A conveyor roller turns on two bearings, and this part stands still inside it. One roller must be changeable by lifting it straight out.

Measured from the roller's middle, the same on both sides:
- Bearings 12 x 24 x 6 mm, seated in the roller with their inward faces at 229 mm. Inner rings are 15.8 mm across.
- The roller should float about 0.5 mm in all between the bearings' stops, and never bind.
- The bores that the part passes through are 20 mm.
- Steel strips from 238 to 242 mm have slots 10.4 mm wide, open at the top, with their floor 6 mm below the axis. A beam closes the space at 242 mm.
- It must not turn in the slots.
- Each bearing passes on up to 400 N, from trays and chain.
- 600 a year.

Strength is easily had: 400 N acts 8 mm from the strip's middle, 3.2 N m, and a 12 mm journal sees 19 MPa. The lengths and the ends need the care.

The body is 14 mm bright C45 bar. Turning the ends to 12 mm leaves shoulders that touch only the bearings' inner rings. They stand 457.5 mm apart, held to 0.1 mm, against 458 mm between the bearings, which gives the 0.5 mm of float.

Each end has two milled flats, 10 mm across, for the 10.4 mm slot. They stop the axle turning and let it drop in from above. The flats begin at 237.5 mm, and the full 12 mm round behind them cannot enter the slot, so the axle stays centred within 0.5 mm. The tips end at 241.5 mm, 0.5 mm short of the beam, and have a small chamfer to start the bearings. Zinc plating protects the bar, with the journals masked.

CAD program (OpenSCAD, mm):

```openscad
// Roller axle.

$fn = 96;
eps = 0.01;

LEAD_IN = 0.5;
P40_SIDE = 40;
HALF = P40_SIDE / 2;
BEAM_Y = 262;
BEAM_FACE = BEAM_Y - HALF;
ROLLER_END = 235;
ROLLER_BEARING = [12, 15.8, 24, 6];
ROLLER_JOURNAL = 12;
AXLE_D = 14;
AXLE_FLATS = 10;
AXLE_PLAY = 0.5;
ROLLER_FLOAT = 0.5;
STRIP_T = 4;

SEAT_FLOOR = ROLLER_END - ROLLER_BEARING[3];
AXLE_HALF = BEAM_FACE - AXLE_PLAY;
AXLE_SHOULDER = SEAT_FLOOR - ROLLER_FLOAT / 2;
AXLE_STEP = BEAM_FACE - STRIP_T - AXLE_PLAY;

function pair(spacing, middle = 0) = [middle - spacing / 2, middle + spacing / 2];

module block(xs, ys, zs) {
    translate([xs[0], ys[0], zs[0]])
        cube([xs[1] - xs[0], ys[1] - ys[0], zs[1] - zs[0]]);
}

// Revolves (diameter, z) points about z.
module turned(outline) {
    rotate_extrude()
        polygon([for (p = outline) [p[0] / 2, p[1]]]);
}

journal = ROLLER_JOURNAL;
end = [
    [AXLE_D, AXLE_SHOULDER],
    [journal, AXLE_SHOULDER],
    [journal, AXLE_HALF - LEAD_IN],
    [journal - 2 * LEAD_IN, AXLE_HALF],
    [0, AXLE_HALF]
];

difference() {
    turned(concat([for (i = [len(end) - 1 : -1 : 0]) [end[i][0], -end[i][1]]], end));
    for (span = [[AXLE_STEP, AXLE_HALF + eps], [-AXLE_HALF - eps, -AXLE_STEP]])
        for (x = pair(AXLE_FLATS + AXLE_D))
            block(pair(AXLE_D, x), pair(AXLE_D), span);
}
```
